The turntable of a wafer pod opener runs on one crossed roller bearing, 50 x 80 x 13. Design the part that holds the bearing's outer ring in its fixed pedestal. Sizes in mm; origin on the axis, at the bearing's top face.

- Pedestal: 102 across, its top 0.1 below the bearing's. Six M4 threads on a 91 circle, the first at +x; two 4 mm dowel holes at (±16, 42.5).
- Bearing: touch the outer ring only outside 74 across. A spindle, 68 across, turns inside.
- Detent block: 40 x 12.7, centred on (0, 42.5), foot at height 8. It uses the same dowels and M4 screws at x ±10. Its ball presses on the spindle with up to 45 N.
- Earthing wiper: M3 screws at (-4.8, -46.7) and (1.7, -42.9). It leads charge from the spindle to the pedestal through this part.

A 9 kg pod set down on one pin, 140 off the axis, tilts the table with 88.3 x 0.14 = 12.4 N m. We need 50 a year.

The part has to press on the bearing's outer ring alone, and give detent and wiper a firm seat. I mill it from aluminium plate and anodise it. Fits, threads and earth contacts stay bare, so that charge can pass to the pedestal.

- The bore of 74 covers 3 mm of the bearing ring and leaves 3 mm to the spindle.
- The underside is flat. The pedestal ends 0.1 lower, so the six screws pull the ring onto the bearing first.
- If one screw took the whole tilt, it would bear 12.4 / 0.0455 = 273 N, which is little for an M4.
- Counterbores 4.4 deep sink the screw heads, because the detent block overlaps two of them. They leave 3.6 of the 8 mm under the heads.
- The dowel holes are a press fit and go right through. One pair of pins then locates the ring on the pedestal and the block on the ring, which keeps the ball in line with its notch.

The part in FreeCAD (millimetres):

```python
"""Clamp ring."""

from math import cos, radians, sin

import FreeCAD as App
import Part
from FreeCAD import Vector

UP = Vector(0, 0, 1)
SIDES = (-1, 1)


def bolt_circle(d, count, start=0):
    return [(d / 2 * cos(a), d / 2 * sin(a)) for a in (radians(start + 360 * k / count) for k in range(count))]


DOWEL_GRIP = 0.02
DOWEL = 4
DOWEL_TIGHT = DOWEL - DOWEL_GRIP
CLEAR = {3: 3.4, 4: 4.5, 5: 5.5}
COUNTERBORE = {3: (6, 3.3), 4: (8, 4.4), 5: (10, 5.4)}
RING_OUTER_SHOULDER = 74
PEDESTAL_D = 102
CLAMP_SCREWS = bolt_circle(91, 6)
CLAMP_T = 8
SPINDLE_D = 68
DETENT_BLOCK_Y = 42.5
DETENT_SCREW_X = 10
DETENT_DOWEL_X = 16
DETENT_DOWELS = [(s * DETENT_DOWEL_X, DETENT_BLOCK_Y) for s in SIDES]  # through the clamp ring, into block and pedestal
WIPER_X = 38
WIPER_TURN = -60
WIPER_SCREWS = [(WIPER_X, y - SPINDLE_D / 2) for y in (6.5, 14)]


def drilled(d, depth, mouths):
    """Holes down from mouths."""
    return [Part.makeCylinder(d / 2, depth, Vector(x, y, z - depth)) for x, y, z in mouths]


def tapped_through(m, thickness, mouths):
    return drilled(m, thickness, mouths)


def counterbored(m, thickness, mouths):
    return drilled(CLEAR[m], thickness, mouths) + drilled(*COUNTERBORE[m], mouths)


# Holds the table bearing's outer ring down
ring = Part.makeCylinder(PEDESTAL_D / 2, CLAMP_T)
holes = drilled(RING_OUTER_SHOULDER, CLAMP_T, [(0, 0, CLAMP_T)])
holes += counterbored(4, CLAMP_T, [(x, y, CLAMP_T) for x, y in CLAMP_SCREWS])
holes += tapped_through(4, CLAMP_T, [(s * DETENT_SCREW_X, DETENT_BLOCK_Y, CLAMP_T) for s in SIDES])
holes += drilled(DOWEL_TIGHT, CLAMP_T, [(x, y, CLAMP_T) for x, y in DETENT_DOWELS])
wiper_holes = tapped_through(3, CLAMP_T, [(x, y, CLAMP_T) for x, y in WIPER_SCREWS])
holes += [hole.rotated(Vector(0, 0, 0), UP, WIPER_TURN) for hole in wiper_holes]
for hole in holes:
    ring = ring.cut(hole)

result = ring.removeSplitter()
Part.show(result)
```
